- Holds two 1.5 kW wrist motors behind a flat plate in a robot's elbow, and leads their heat into that plate.
- Datum: the plate's rear face and the roll axis; y across, z up, in mm.
- Motor A: on the axis, flange face 56 behind the plate; 100 square, pilot Ø95 x 3, four M8 on Ø115.
- Motor B: at y −103, z 31, on its own plate, 12 thick, whose rear face is level with motor A's. It slides 8 up and 8 down to tension a belt, and has an M6 thread in its top edge at y −76, z 100. Three M8 screws on Ø16 washers clamp it through upright slots, 9 wide, at y −135 and −71, z −36, and at y −112, z 96.
- Belt: two pulleys, Ø69 over their flanges, 8 to 37 behind the plate; 220 N a strand. A gauge must see the upper strand from behind.
- Keep clear of a third motor at y 14 to 115, z above 51, and of the box's wall at y −156, whose opening slopes in from z 78 there to y −84, z 158.
- Dry inside. 400 a year.

Heat decides the form: a solid block conducts far better than a bracket on legs. I mill it from 60 mm 6061 plate and leave it unpainted. The joint face comes first, with a dowel hole and a slot that then locate the block for the motors' side.

Motor A seats on the rear face. Beside it a recess 12 deep takes motor B's plate, which puts both flanges on one level. The recess ends in a step at y −51. The belt pulls the plate's edge against that step, so the plate slides straight. At 8 up, motor B's flange reaches z 88.7. With the upper clamping screw at z 96, its washer would reach down to 88 and stop the slide 0.7 short, so I tap that thread at z 98, which leaves 1.3 between the two. The plate's slot has to move up 2 as well, to z 98, or the screw stops the slide short on its way down; I ask that of the plate's designer.

The belt runs in a pocket 76 wide, 3.7 clear of the pulley flanges and lengthened for the slide's travel. A lug above the recess guides the M6 jack screw. A Ø20 window and a milled way lead the gauge to the belt.

The outline steps in at z 49, about 2 below the third motor. Four M8 screws clamp the block to the plate.

The model, in CadQuery:

```python
"""Motor block. x runs forward along the roll axis, and the plate's rear face stands at x = 111; y and z are the brief's."""

import math
import cadquery as cq

MID = (0, 0)
LEAD = 0.5  # lead-in chamfers
WASHER_T = 1.6  # hardened; with 27 N m an M8 pulls 20 kN, which it spreads to 146 MPa round a 9 mm hole, but only to 307 over the 9 mm slots of motor B's plate, where 6061-T6 yields at 276; those screws get 13 N m, which makes 148
DOWEL = (8, 20)
DOWEL_SLOT = 2  # longer than wide: a dowel that only clocks a piece enters a slot, which takes up what its distance scatters
M6_CLEARANCE = 6.6
M8_PITCH, M8_CORE, M8_CLEARANCE, M8_COUNTERBORE = 1.25, 6.8, 9, 15


def polar(radius, degrees, centre=MID):
    return centre[0] + radius * math.cos(math.radians(degrees)), centre[1] + radius * math.sin(math.radians(degrees))


SPIGOT_L = 3
MOTOR_PILOT, MOTOR_CIRCLE, MOTOR_FLANGE = 95, 115, 10
J5_CENTRES = 107.5
BELT_TRAVEL = 8
FRONT_X = 111
NEAR_Y = -165
J5_MOTOR_ANGLE = 163.4
J5_MOTOR_AT = polar(J5_CENTRES, J5_MOTOR_ANGLE)
MOTOR_PLATE_X = 55
MOTOR_PLATE_T = 12
COUPLING_WAY_D = 34
BELT_ROOM_D = 76
SLIDE_X = MOTOR_PLATE_X + MOTOR_PLATE_T
BLOCK_STEP_Y, JACK_LUG_Z, JACK_AT = -51, (112, 129), (MOTOR_PLATE_X + MOTOR_PLATE_T / 2, -76)
MOTOR_BLOCK = [(-154, -56), (72, -56), (72, 49), (12, 49), (-40, JACK_LUG_Z[1]), (-86, JACK_LUG_Z[1]), (-102, 106), (-122, 106), (-154, 74)]
GAUGE_WAY, GAUGE_WINDOW = (130, 24), (50, 20)  # square to the middle of the belt: the way's length and width; the window's height over the centres, and diameter
GAUGE_ANGLE = J5_MOTOR_ANGLE - 90
GAUGE_AT = polar(J5_CENTRES / 2, J5_MOTOR_ANGLE)
GAUGE_WINDOW_AT = polar(GAUGE_WINDOW[0], GAUGE_ANGLE, GAUGE_AT)
SLIDE_SCREWS = [(-135, -36), (-71, -36), (-112, 98)]  # the upper one's washer clears motor B's flange by 1.3 at 8 up
MOTOR_BLOCK_SCREWS, MOTOR_BLOCK_SEAT_X = [(61, -40), (61, 36), (-103, -40), (-72, 92)], 78
BLOCK_DOWELS = [(61, -2), (-126, -22)]
J6_MOTOR_SCREWS = [polar(MOTOR_CIRCLE / 2, 45 + 90 * k) for k in range(4)]


def plane_at(x):
    """A workplane across the roll axis, with y and z as its coordinates."""
    return cq.Workplane("YZ", origin=(x, 0, 0))


def drums(spots, diameter, start, end):
    """Cylinders along x from one level to another."""
    return plane_at(start).pushPoints(spots).circle(diameter / 2).extrude(end - start)


def tapped_holes(spots, mouth, length, grip):
    """M8 threads and their core holes, for screws of this length that clamp the grip."""
    thread_depth = math.ceil(length - grip + 1.5 * M8_PITCH)
    drill_depth = math.ceil(thread_depth + 2 * M8_PITCH)
    return drums(spots, 8, mouth, mouth + thread_depth).union(drums(spots, M8_CORE, mouth, mouth + drill_depth))


def belt_room():
    depth = FRONT_X - SLIDE_X
    room = (
        plane_at(SLIDE_X)
        .polyline([MID, *[(J5_MOTOR_AT[0], J5_MOTOR_AT[1] + side * BELT_TRAVEL) for side in (1, -1)]])
        .close()
        .offset2D(BELT_ROOM_D / 2, "arc")
        .extrude(depth)
    )
    gauge_way = (
        plane_at(SLIDE_X)
        .pushPoints([polar(GAUGE_WAY[0] / 2, GAUGE_ANGLE, GAUGE_AT)])
        .slot2D(*GAUGE_WAY, GAUGE_ANGLE)
        .extrude(depth)
    )
    return room.union(gauge_way)


def slide_room():
    y0, y1, z0, z1 = NEAR_Y - 11, BLOCK_STEP_Y, -80, JACK_LUG_Z[0]
    return (
        plane_at(MOTOR_PLATE_X)
        .polyline([(y0, z0), (y1, z0), (y1, z1), (y0, z1)])
        .close()
        .extrude(MOTOR_PLATE_T)
        .edges("|X")
        .fillet(11)
    )


def pilot_seat():
    """The bore for the motor's spigot, with its lead-in."""
    r, depth = MOTOR_PILOT / 2, SPIGOT_L + 1
    return (
        cq.Workplane("XY", origin=(MOTOR_PLATE_X, 0, 0))
        .polyline([(0, 0), (0, r + LEAD), (LEAD, r), (depth, r), (depth, 0)])
        .close()
        .revolve(360, (0, 0, 0), (1, 0, 0))
    )


def dowel_slot(spot, towards, depth):
    """It takes half of a dowel, and points at the other dowel that locates the piece."""
    angle = math.degrees(math.atan2(towards[1] - spot[1], towards[0] - spot[0]))
    return plane_at(FRONT_X).pushPoints([spot]).slot2D(DOWEL[0] + DOWEL_SLOT, DOWEL[0], angle).extrude(-depth)


block = (
    plane_at(MOTOR_PLATE_X)
    .polyline(MOTOR_BLOCK)
    .close()
    .extrude(FRONT_X - MOTOR_PLATE_X)
    .edges("|X")
    .fillet(11)
)
block = block.cut(slide_room()).cut(belt_room()).cut(pilot_seat())
block = block.cut(drums([MID], COUPLING_WAY_D, MOTOR_PLATE_X, SLIDE_X))
block = block.cut(drums([GAUGE_WINDOW_AT], GAUGE_WINDOW[1], MOTOR_PLATE_X, SLIDE_X))

# clearance holes
block = block.cut(drums(MOTOR_BLOCK_SCREWS, M8_CLEARANCE, MOTOR_BLOCK_SEAT_X, FRONT_X))
block = block.cut(drums(MOTOR_BLOCK_SCREWS, M8_COUNTERBORE, MOTOR_PLATE_X, MOTOR_BLOCK_SEAT_X))
block = block.cut(
    cq.Workplane("XY", origin=(*JACK_AT, JACK_LUG_Z[0]))
    .circle(M6_CLEARANCE / 2)
    .extrude(JACK_LUG_Z[1] - JACK_LUG_Z[0])
)

# tapped holes
block = block.cut(tapped_holes(J6_MOTOR_SCREWS, MOTOR_PLATE_X, 25, MOTOR_FLANGE))
block = block.cut(tapped_holes(SLIDE_SCREWS, SLIDE_X, 30, MOTOR_PLATE_T + WASHER_T))

# dowels
dowel_depth = DOWEL[1] / 2 + 1
block = block.cut(drums(BLOCK_DOWELS[:1], DOWEL[0], FRONT_X, FRONT_X - dowel_depth))
block = block.cut(dowel_slot(BLOCK_DOWELS[1], BLOCK_DOWELS[0], dowel_depth))

result = block
```
